The user of a probe station moves the wafer forward and back with this knob. It is the lower of two on one axis, and fingers must find it without looking, since the eyes are on the microscope's picture.

- Shaft: hollow steel, 6.97 mm across, standing 11 mm above the thrust washer on which the knob turns. A flat 6 mm long and 0.2 mm deep is centred 5.5 mm above the washer.
- Drive: 25.1 mm of table travel a turn, against about 5 N.
- Upper knob: 34 mm across, turning separately, with its underside 0.5 mm above the shaft's end.
- Nearest obstacle at the side: the head of a lock screw, 34.5 mm from the axis. Fingers need about 12 mm there.
- The knob must come off for service with a hexagon key.
- Dry laboratory, bare or gloved hands.
- Sixty a year.

At 25.1 mm of travel a turn the table moves quickly, so the rim should be large. With 45 mm across, the rim moves π × 45/25.1 = 5.6 mm for each millimetre of table. The knob also stands out 5.5 mm all round beyond the upper one, where a finger finds it. Its edge leaves 34.5 − 22.5 = 12 mm to the lock screw, so it can't grow further. The rim needs only 5 × 4/22.5 = 0.9 N.

It is a plain disc, turned from 6061-T6 bar, with a light straight knurl for grip, and anodised black. The height is 11 mm, the length of shaft available, and the top is flat because the upper knob turns 0.5 mm above it.

An M3 set screw at mid-height bears on the shaft's flat, so any burr stays below the round surface and the knob still pulls off. The thread runs only from the bore out to a radius of 12 mm. Beyond that the hole is 3.4 mm wide, and screw and key pass freely.

The part in CadQuery (millimetres):

```python
"""Stage Y knob."""

import cadquery as cq

CLEAR = {2: 2.4, 2.5: 2.9, 3: 3.4, 4: 4.5, 5: 5.5, 6: 6.6, 10: 11}  # ISO 273
LIGHT_KNURL = (0.12, 1.2)
OUTER_SHAFT_D = 7
Y_KNOB_D, Y_KNOB_H, Y_KNOB_RIDGES = 45, 11, 90
KNOB_THREAD_R = 12


def knurl(d, height, count, depth=0.3, width=0.6):
    """A straight knurl about z."""
    groove = (
        cq.Workplane("XY")
        .polyline([(-depth, 0), (0, -width / 2), (depth, 0), (0, width / 2)])
        .close()
        .extrude(height)
        .val()
    )
    return (
        cq.Workplane("XY")
        .polarArray(d / 2, 0, 360, count)
        .eachpoint(lambda loc: groove.moved(loc), True)
    )


def drill(at, d, depth):
    """A hole to cut from a point along y."""
    return cq.Workplane("XZ", origin=at).circle(d / 2).extrude(-depth)


r = Y_KNOB_D / 2
knob = (
    cq.Workplane("XY")
    .circle(r)
    .extrude(Y_KNOB_H)
    .edges("%CIRCLE")
    .chamfer(0.8)
    .faces(">Z")
    .workplane(origin=(0, 0, Y_KNOB_H))
    .hole(OUTER_SHAFT_D)
    .cut(knurl(Y_KNOB_D, Y_KNOB_H, Y_KNOB_RIDGES, *LIGHT_KNURL))
    .cut(drill((0, 0, Y_KNOB_H / 2), 3, KNOB_THREAD_R))
    .cut(drill((0, KNOB_THREAD_R, Y_KNOB_H / 2), CLEAR[3], r))
)

result = knob
```
